Backbone for the steering handle's head on a walk-along truck, 300 a year. People lean on the grips with 800 N.

Datum: rear face of the handle tube at its top end; x from the middle, y up the head. The tube is 60 mm wide. The head leans back 20° from it.
- Grips, 25 mm tube, weld to the front face; their upper legs lie at y 160, their lower ends at y 25, x ±30.
- Two 4 mm gussets carry the tube's side walls on, up to y 44.
- Plastic shells: M5 at ±36/62 and ±21/189. The top wall begins at y 199 at their parting line, and its draft brings it down to y 198 at the plate.
- Throttle and end switch: M4 at ±9/163 and ±9/188.
- Horn button: 12 mm body at 0/138.
- Circuit board: M3 at ±24/55 and ±24/129.

A single folded plate can join the tube, carry the grips and hold the shells, throttle, end switch and board. I use 6 mm S355, laser-cut, with one 20° bend at an inner radius of 6 mm. A 35 mm tab below the bend lies on the tube's rear face for welding.

The gussets support the bend, so the plate's worst section is at their end. There the moment is 800 x (160 - 44) = 93 Nm. I widen the plate to 96 mm from just above the tube up to y 80, which gives 93,000 / 576 = 161 MPa. Higher up the moment falls, and the plate narrows to 68 mm and then 58 mm, to fit the shells.

It ends at y 197, 1 mm under the shells' top wall. The horn's body passes through a 14 mm hole. The board's four holes are tapped M3; all other screws pass through clearance holes.

CAD program (FreeCAD, mm):

```python
"""Spine. Steel backbone of the tiller head, in the head's frame."""

import FreeCAD as App
import Part
from FreeCAD import Vector
from math import cos, radians, sin, tan

SIDES = (1, -1)
CLEAR = {3: 3.4, 4: 4.5, 5: 5.5, 6: 6.6, 8: 9, 10: 11}  # ISO 273 medium clearance holes
TILLER_W = 60
HEAD_TILT, SPINE_T, SPINE_R, SPINE_TAB = 20, 6, 6, 35
POD_WALL = 3
POD_TOP = 202
POD_SCREWS = [(s * x, y) for s in SIDES for x, y in ((36, 62), (21, 189))]
THROTTLE_SCREWS, BELLY_SCREWS = [(s * 9, 163) for s in SIDES], [(s * 9, 188) for s in SIDES]
HORN_AT = (0, 138)
TILLER_BOARD = (58, 84)
TILLER_BOARD_Y = 92
BOARD_INSET = 5


def turn(point, angle):
    """A point turned by an angle about the origin."""
    c, s = cos(radians(angle)), sin(radians(angle))
    return point[0] * c - point[1] * s, point[0] * s + point[1] * c


def grid(width, height, about=(0, 0)):
    return [(about[0] + i * width / 2, about[1] + j * height / 2) for i in SIDES for j in SIDES]


def both(half):
    """The right half of an outline, followed by its mirror image."""
    return [*half, *[(-x, *rest) for x, *rest in reversed(half)]]


def outline(*corners):
    """A polygon; a third number rounds that corner."""
    spots = [Vector(c[0], c[1], 0) for c in corners]
    bends = []
    for k, (_, _, *radius) in enumerate(corners):
        here = spots[k]
        if not radius:
            bends.append([here])
            continue
        r = radius[0]
        before = (spots[k - 1] - here).normalize()
        after = (spots[(k + 1) % len(spots)] - here).normalize()
        half = before.getAngle(after) / 2
        middle = (before + after).normalize()
        bends.append([
            here + before * (r / tan(half)),
            here + middle * (r / sin(half) - r),
            here + after * (r / tan(half)),
        ])
    edges = []
    for k, bend in enumerate(bends):
        edges.append(Part.LineSegment(bends[k - 1][-1], bend[0]).toShape())
        if len(bend) == 3:
            edges.append(Part.Arc(*bend).toShape())
    return Part.Face(Part.Wire(edges))


def sink(part, d, places):
    """Cuts a round hole through the flat of the sheet at each place."""
    tools = [Part.makeCylinder(d / 2, SPINE_T + 2, Vector(x, y, -SPINE_T - 1)) for x, y in places]
    return part.cut(tools)


TILLER_BOARD_HOLES = grid(*[v - 2 * BOARD_INSET for v in TILLER_BOARD], about=(0, TILLER_BOARD_Y))

top, tab = POD_TOP - POD_WALL - 2, TILLER_W / 2

# Section of the bent sheet, drawn with x along Y and y along Z
strip = outline(
    (top, 0),
    (0, 0, SPINE_R + SPINE_T),
    turn((-SPINE_TAB, 0), HEAD_TILT),
    turn((-SPINE_TAB, -SPINE_T), HEAD_TILT),
    (SPINE_T * tan(radians(HEAD_TILT / 2)), -SPINE_T, SPINE_R),
    (top, -SPINE_T),
)
strip.Placement = App.Placement(Vector(-TILLER_W, 0, 0), App.Rotation(Vector(1, 1, 1), 120))
spine = strip.extrude(Vector(2 * TILLER_W, 0, 0))

plan = outline(*both([(tab, -2 * SPINE_TAB), (tab, 8), (48, 14, 4), (48, 80, 20), (34, 172, 20), (29, top, 4)]))
plan.translate(Vector(0, 0, -SPINE_TAB))
spine = spine.common(plan.extrude(Vector(0, 0, 2 * SPINE_TAB)))

spine = sink(spine, CLEAR[5], POD_SCREWS)
spine = sink(spine, CLEAR[4], THROTTLE_SCREWS + BELLY_SCREWS)
spine = sink(spine, 14, [HORN_AT])
spine = sink(spine, 3, TILLER_BOARD_HOLES)

result = spine.removeSplitter()
Part.show(result)
```
